A boom under the wing of a vertical take-off aircraft. It carries two lift motors, a landing leg and the tail, and houses a battery. 120 a year.

Along the boom, y aft from the wing's leading edge:
- motors 63 across, sunk in from above, at y -510 and 720; 200 N of thrust each
- leg 12 across at y -400, leaving below at 21°, its foot 122 outboard of the boom's axis; landing twists the boom by 68 N m
- wing saddles at y 40 and 220, 24 long, over the top and sides
- battery with carrier 61 wide, 600 long and 36 high, from y -255 to 345, changed from below; a screwed structural panel closes the opening
- motor controllers 43 × 83 let in from above at y -326 and 545
- a connector 14 × 24 on top at y 174
- two power plugs for the battery at y -228 and 318, and two contactors at y -258 and 348, each hung from the roof by two M3 screws, 20 apart for a plug and 30 for a contactor
- tail fitting plugs 30 into the rear end at y 790

Outdoors; water must drain.

One closed section has to serve as beam, torsion tube and battery case. An 80 × 45 × 1.5 box tube in 6061-T6 does all three; it is sawn to 1,338 mm and routed from above and below.

The battery opening, 62 × 618 mm, is the weak place. Front thrust bends the tube there by up to 200 N × 0.55 m = 110 N m, which is about 54 MPa without counting the panel. Landing bends it more: 68 N m at a foot 0.122 m outboard means an upward push of about 560 N, and 560 N × 0.44 m = 246 N m, or about 120 MPa. 6061-T6 yields at about 240 MPa, so the tube bears both. Twist is another matter: open, the section would reach about 530 MPa at 68 N m. So the side walls are drilled 5.4 mm for clinch nuts, six a side, and two more go across the front end, to make the panel carry shear.

The motor wells are 68 mm, leaving only 6 mm of roof on each side. Five 13 mm holes in the floor under each motor pass air and water, with a 6 mm drain beside them. Rectangular windows have 5 mm corner radii, so cracks don't start there and a router can cut them.

CAD program (build123d, mm):

```python
"""Boom tube."""

import math
from build123d import *

CLEAR = {2: 2.4, 2.2: 2.6, 2.9: 3.4, 3: 3.4, 4: 4.5, 6: 6.6}  # clearance holes by screw
CLINCH = {3: (4.2, 6.3, 1.5), 4: (5.4, 7.9, 2)}  # self-clinching nuts: hole, body, height
BOLT_YS = (40, 220)
JUNCTION_Y = 174
BOOM_W, BOOM_H, BOOM_WALL, BOOM_R = 80, 45, 1.5, 8
BOOM_Y = (-548, 790)
BOOM_TOP = BOOM_H / 2
ROTOR_YS = (-510, 720)
MOTOR_PCD = 40
WELL_D = 68
MOTOR_VENT_D, WEEP_D, WEEP_Y = 13, 6, 40  # air ways under a motor, and the drain beside it
ESC_YS, ESC_WINDOW, ESC_SCREWS = (-326, 545), (44, 84), 49
PACK_Y = (-235, 325)
DOCK = (30, 14)
DOCK_SCREW_X = 10
CONTACTOR_YS = (PACK_Y[0] - 23, PACK_Y[1] + 23)
BOOM_PLUG = (14, 24)
OPENING_Y = (-264, 354)
OPENING_W = 62
HATCH_Y = (-286, 366)
HATCH_SCREW_Z = -6
HATCH_PITCH, HATCH_END_X = 75, 22  # of the hatch's screws ahead of the wing, and across its front end
HATCH_SCREWS = [sum(OPENING_Y) / 2 + HATCH_PITCH * k for k in range(-4, 1)] + [340]
FITTING_PITCH = 12
FITTING_SCREW_Z = 8
LEG_Y = -400
LEG_X = -4
LEG_SPLAY = 21
LEG_WAY = Vector(math.sin(math.radians(LEG_SPLAY)), 0, -math.cos(math.radians(LEG_SPLAY)))
LEG_MOUTH = Vector(LEG_X, 0, -BOOM_TOP)
LEG_GRIP = LEG_MOUTH - LEG_WAY * 26  # the set screw's axis crosses the leg's here
SOCKET_SCREWS = {1: (-4, 4), -1: (-21, 21)}
SPIGOT_L = 30
UNIT_PITCH = 30
X = Vector(1, 0, 0)
CUT = Mode.SUBTRACT


def both(half):
    return -half, half


def rods(d, starts, way, length, mode=Mode.ADD):
    with Locations(*[Plane(start, z_dir=way) for start in starts]):
        Cylinder(d / 2, length, align=(Align.CENTER, Align.CENTER, Align.MIN), mode=mode)


def bores(d, starts, way, length):
    rods(d, starts, way, length, CUT)


def circle_of(pcd, count, start=45):
    turns = [math.radians(start + 360 * k / count) for k in range(count)]
    return [(pcd / 2 * math.cos(a), pcd / 2 * math.sin(a)) for a in turns]


def station(y):
    """The plane across the aircraft at y; its normal points forward."""
    return Plane.XZ.offset(-y)


def boom_section(more=0.0, y=0.0):
    with BuildSketch(station(y)) as tube:
        RectangleRounded(BOOM_W + 2 * more, BOOM_H + 2 * more, BOOM_R + more)
    return tube.sketch


MOTOR_SCREWS = [(x, y + rotor) for rotor in ROTOR_YS for x, y in circle_of(MOTOR_PCD, 4)]
MOTOR_VENTS = [(0, 0), *circle_of(MOTOR_PCD, 4, 0)]
WEEPS = [(0, ROTOR_YS[0] + WEEP_Y), (0, ROTOR_YS[1] - WEEP_Y)]
FITTING_YS = [bolt + y for bolt in BOLT_YS for y in both(FITTING_PITCH / 2)]
ESC_NUTS = [(0, y + end) for y in ESC_YS for end in both(ESC_SCREWS)]
DOCK_SCREWS = [(x, end - y) for end, y in zip(PACK_Y, both(DOCK[1] / 2)) for x in both(DOCK_SCREW_X)]
CONTACTOR_SCREWS = [(x, y) for y in CONTACTOR_YS for x in both(UNIT_PITCH / 2)]
SPIGOT_SCREWS = [(x, BOOM_Y[1] - SPIGOT_L / 2) for x in both(22)]
HATCH_END_SCREWS = [(x, (HATCH_Y[0] + OPENING_Y[0]) / 2) for x in both(HATCH_END_X)]
BOOM_WINDOWS = {1: [(y, *ESC_WINDOW) for y in ESC_YS] + [(JUNCTION_Y, *BOOM_PLUG)], -1: [(sum(OPENING_Y) / 2, OPENING_W, OPENING_Y[1] - OPENING_Y[0])]}  # on top and beneath: y, width, length
BOOM_ROUNDS = {1: [(y, WELL_D) for y in ROTOR_YS], -1: [(LEG_Y, 24)]}  # y, diameter
BOOM_HOLES = {1: {CLEAR[4]: [(x, LEG_Y + x) for x in SOCKET_SCREWS[1]], CLINCH[3][0]: ESC_NUTS, CLEAR[3]: DOCK_SCREWS + CONTACTOR_SCREWS},
              -1: {CLEAR[4]: MOTOR_SCREWS + SPIGOT_SCREWS + [(x, LEG_Y) for x in SOCKET_SCREWS[-1]], WEEP_D: WEEPS, CLINCH[4][0]: HATCH_END_SCREWS,
                   MOTOR_VENT_D: [(x, y + rotor) for rotor in ROTOR_YS for x, y in MOTOR_VENTS]}}
SIDE_HOLES = [*[(y, HATCH_SCREW_Z, CLINCH[4][0]) for y in HATCH_SCREWS], *[(y, FITTING_SCREW_Z, CLINCH[4][0]) for y in FITTING_YS],
              (LEG_Y, LEG_GRIP.Z, WEEP_D)]  # y, z, diameter; the last lets a key reach the leg's set screw
WINDOW_R = 5

with BuildPart() as part:
    extrude(boom_section(0, BOOM_Y[1]), BOOM_Y[1] - BOOM_Y[0])
    extrude(boom_section(-BOOM_WALL, BOOM_Y[1]), BOOM_Y[1] - BOOM_Y[0], mode=CUT)
    for side in (1, -1):
        with BuildSketch(Plane.XY.offset(side * BOOM_TOP)):
            for y, width, length in BOOM_WINDOWS[side]:
                with Locations((0, y)):
                    RectangleRounded(width, length, WINDOW_R)
            for y, d in BOOM_ROUNDS[side]:
                with Locations((0, y)):
                    Circle(d / 2)
            for d, spots in BOOM_HOLES[side].items():
                with Locations(*spots):
                    Circle(d / 2)
        extrude(amount=-side * 2 * BOOM_WALL, mode=CUT)
    for y, z, d in SIDE_HOLES:
        bores(d, [(-BOOM_W, y, z)], X, 2 * BOOM_W)

result = part.part
```
